- Carries a wheel's drive down through a hollow steering spindle with a 25 mm bore.
- Datum: outer face of the lower bearing, z up, mm.
- Lower bearing 17 × 35 × 10, from z = 0. Upper bearing 17 × 30 × 7, ending at z = 118.5. Their inner rings measure 22.8 and 21.2 outside.
- Below z = 0: a bevel gear 21 long. Above z = 118.5: a sprocket 20 long. Both have a bore of 16, a keyway for a 5 × 5 × 18 key, and an end washer with an M6 screw.
- Torque 42 N m, either way, at about 310 rpm.
- The chain pulls 1,580 N sideways, 16.4 above the upper bearing's face.
- Greased and enclosed.
- 40 a year.

The worst place is the step under the sprocket. The chain bends it with 1,580 × 0.0164 = 26 N m while it carries 42 N m of torque. Counting only the 13 mm that the keyway leaves, that is 120 MPa of bending and 97 of shear, about 205 combined. C45 yields above 300, so it stays straight.

But the chain's pull stands still while the shaft turns, so the bending reverses at every turn, and fatigue decides. On the full 16 mm the bending is 64 MPa and the shear 52. The sharp step and the keyway's end beside it raise the bending about 2.5 times, to 160. Unhardened C45 bears about 230 reversed, and breaks at 580. That makes 160 / 230 + 1.73 × 52 / 580 = 0.85 of what it can bear for good. So it needs no hardening, but at full torque only about 15% is left.

The shaft is turned with its keyways milled, then ground and blackened. Between the bearings it is 20 thick. That gives each inner ring a shoulder without touching the seals, and leaves 2.5 mm all round in the spindle.

The bearing seats are 0.01 over 17 for a light press. The ends are 0.03 under 16, so the hubs slide on. Each end stops 0.5 short of its hub, so the washer clamps the hub and not the shaft. Both ends are tapped M6, 12 deep.

The model, in CadQuery:

```python
"""King shaft."""

import cadquery as cq

SPINDLE_TOP = 612
SPROCKET_L = 20
SHAFT_END = 16
SHAFT_COLLAR = 20
LEG_CHAIN_C = 251.5  # from the wheel's axle up to the cross shaft, which this shaft's bevel gear drives
MITRE_BACK = 37
MITRE_L = 21
B6003 = (17, 35, 10, 22.8)
B6903 = (17, 30, 7, 21.2)
KEY_5 = (5, 5, 18, 3)
SLIP, GRIP, END_GAP = 0.03, 0.01, 0.5  # a shaft under its hub, over its bearing, and short of its end washer
AXLE_Z = 205
CROSS_SHAFT_Z = AXLE_Z + LEG_CHAIN_C
COARSE = {3: 0.5, 4: 0.7, 5: 0.8, 6: 1, 8: 1.25, 10: 1.5, 12: 1.75}


def turned(steps, edge=0.5):
    """A round piece. steps are (diameter, from z, to z); the edges of its ends and of its collar are chamfered."""
    side = [(d / 2, z) for d, z0, z1 in steps for z in (z0, z1)]
    return (
        cq.Workplane("XZ")
        .polyline([(0, steps[0][1])] + side + [(0, steps[-1][2])])
        .close()
        .revolve(360, (0, 0, 0), (0, 1, 0))
        .faces("<Z or >Z")
        .edges()
        .chamfer(edge)
        .edges(cq.selectors.RadiusNthSelector(-1))
        .chamfer(edge)
    )


def tapped(d, depth):
    """A blind coarse thread down from z = 0, drilled three pitches deeper, with the drill's point."""
    drill = round(d - COARSE[d] + 0.01, 1)
    drill_depth = depth + 3 * COARSE[d]
    return (
        cq.Workplane("XZ")
        .polyline([
            (0, 0),
            (0, -drill_depth - 0.3 * drill),
            (drill / 2, -drill_depth),
            (drill / 2, -depth),
            (d / 2, -depth),
            (d / 2, 0),
        ])
        .close()
        .revolve(360, (0, 0, 0), (0, 1, 0))
    )


def key_seat(key, shaft_d, z):
    """The keyway in a shaft along z, on its +x side."""
    return (
        cq.Workplane("YZ", origin=(shaft_d / 2 - key[3], 0, z))
        .slot2D(key[2], key[0], 90)
        .extrude(key[1])
    )


SPINDLE_Z = CROSS_SHAFT_Z + MITRE_BACK
KEY_FROM_END = 10  # to the middle of a small shaft's key
KING_SPAN = SPINDLE_TOP - SPINDLE_Z


def shaft_steps(span, bearings, hubs, collar, end_d):
    """A shaft in two bearings, from z = 0 to span, with a hub outside each."""
    seat = bearings[0][0] + GRIP
    return [
        (end_d - SLIP, END_GAP - hubs[0], 0),
        (seat, 0, bearings[0][2]),
        (collar, bearings[0][2], span - bearings[1][2]),
        (seat, span - bearings[1][2], span),
        (end_d - SLIP, span, span + hubs[1] - END_GAP),
    ]


def small_keys(span):
    return (END_GAP - MITRE_L + KEY_FROM_END, span + SPROCKET_L - END_GAP - KEY_FROM_END)


KING_STEPS = shaft_steps(KING_SPAN, (B6003, B6903), (MITRE_L, SPROCKET_L), SHAFT_COLLAR, SHAFT_END)
SMALL_END_THREAD = (6, 12)

shaft = turned(KING_STEPS)
for z in small_keys(KING_SPAN):
    shaft = shaft.cut(key_seat(KEY_5, SHAFT_END, z))

thread = tapped(*SMALL_END_THREAD)
shaft = shaft.cut(thread.rotate((0, 0, 0), (1, 0, 0), 180).translate((0, 0, KING_STEPS[0][1])))
shaft = shaft.cut(thread.translate((0, 0, KING_STEPS[-1][2])))

result = shaft
```
